- The tube inside one half of a pool robot's scrubbing roller. It carries seven replaceable rubber strips and turns with the shaft.
- Length between the flanges of its two end plugs: 116 mm.
- Strips: evenly spaced round the tube, each held by four rubber studs of Ø4, at 17, 44, 72 and 99 mm from the inner end. They grip a wall of 4 to 5 mm.
- The finished roller is Ø95. The strips need 14 to 18 mm of that radius for backing and fins.
- Inside: a free bore of at least 50 mm, for a foam float and the studs' ends.
- Strips and plugs will be moulded to fit the tube you choose; the plugs are bonded in.
- Torque up to 2.7 N m if the roller jams; normally 0.3 N m at 104 rpm.
- Under water, chlorinated or salted.
- 40,000 a year, at low cost.

The neighbours can follow the tube, so a stock size is the cheapest answer. PVC pressure pipe of 63 mm with a wall of 4.7 mm fits every limit at its nominal size. It leaves 16 mm of radius for the strips, a bore of 53.6 mm, and a wall that the studs can grip. But 4.7 mm is the least wall of such pipe, and its usual tolerance lets it grow to 5.4 mm, which is 0.4 mm too thick for the studs. So the order must limit the wall to 5.0 mm, and each delivery is gauged before it is sawn.

PVC is at home in pool water and bonds well to the plugs. Strength is no issue: 2.7 N m puts about 0.1 MPa of shear into this wall.

A moulded tube would need its own mould with slides for holes all round. Pipe is simply sawn to 116 mm, and its 28 holes of 4 mm are drilled in an indexing jig, seven rows of four. The holes are plain, without countersinks. The rubber studs are pushed through and hold by their collars inside, so a worn strip comes off by hand and the core stays in service.

The part in build123d (millimetres):

```python
"""Brush core."""

import math
from build123d import *

DRAFT = 0.75


def polar(r, angle, centre=(0, 0)):
    return (centre[0] + r * math.cos(math.radians(angle)), centre[1] + r * math.sin(math.radians(angle)))


def lean(height, draft=DRAFT):
    return height * math.tan(math.radians(draft))


MAT_FROM = 10
MAT_TO = 126
CORE_D = 63
CORE_WALL = 4.7
MATS = 7
MAT_STUDS = (17, 44, 72, 99)
STUD_D = 4


def disc(d):
    return Face(Wire.make_circle(d / 2))


def drawn(outline, start, end, draft=DRAFT):
    """The outline drawn from height start to end, narrowing by the draft."""
    base = outline.translate((0, 0, start))
    if not draft:
        return Solid.extrude(base, (0, 0, end - start))
    tip = base.outer_wire().offset_2d(-lean(abs(end - start), draft), kind=Kind.INTERSECTION)
    return Solid.make_loft([base.outer_wire(), tip.translate((0, 0, end - start))], ruled=True)


def pad(outline, start, end, at=((0, 0),), on=Plane.XY, draft=DRAFT, mode=Mode.ADD):
    """A drafted extrusion at each place (x, y or x, y, turn) on the plane."""
    solid = drawn(outline, start, end, draft)
    add([solid.moved(on.location * Location((p[0], p[1], 0), p[2] if len(p) > 2 else 0)) for p in at], mode=mode)


def pocket(outline, start, end, at=((0, 0),), on=Plane.XY, draft=DRAFT):
    pad(outline, start, end, at, on, draft, Mode.SUBTRACT)


def hole(d, start, end, at=((0, 0),), on=Plane.XY):
    pocket(disc(d), start, end, at, on, 0)


MAT_L = MAT_TO - MAT_FROM
MAT_TURNS = [360 * k / MATS for k in range(MATS)]

with BuildPart() as p:
    pad(disc(CORE_D), 0, MAT_L, draft=0)
    hole(CORE_D - 2 * CORE_WALL, 0, MAT_L)
    for turn in MAT_TURNS:
        hole(STUD_D, 0, CORE_D, [(0, z) for z in MAT_STUDS], Plane((0, 0, 0), (*polar(1, turn + 90), 0), (*polar(1, turn), 0)))

result = p.part
```
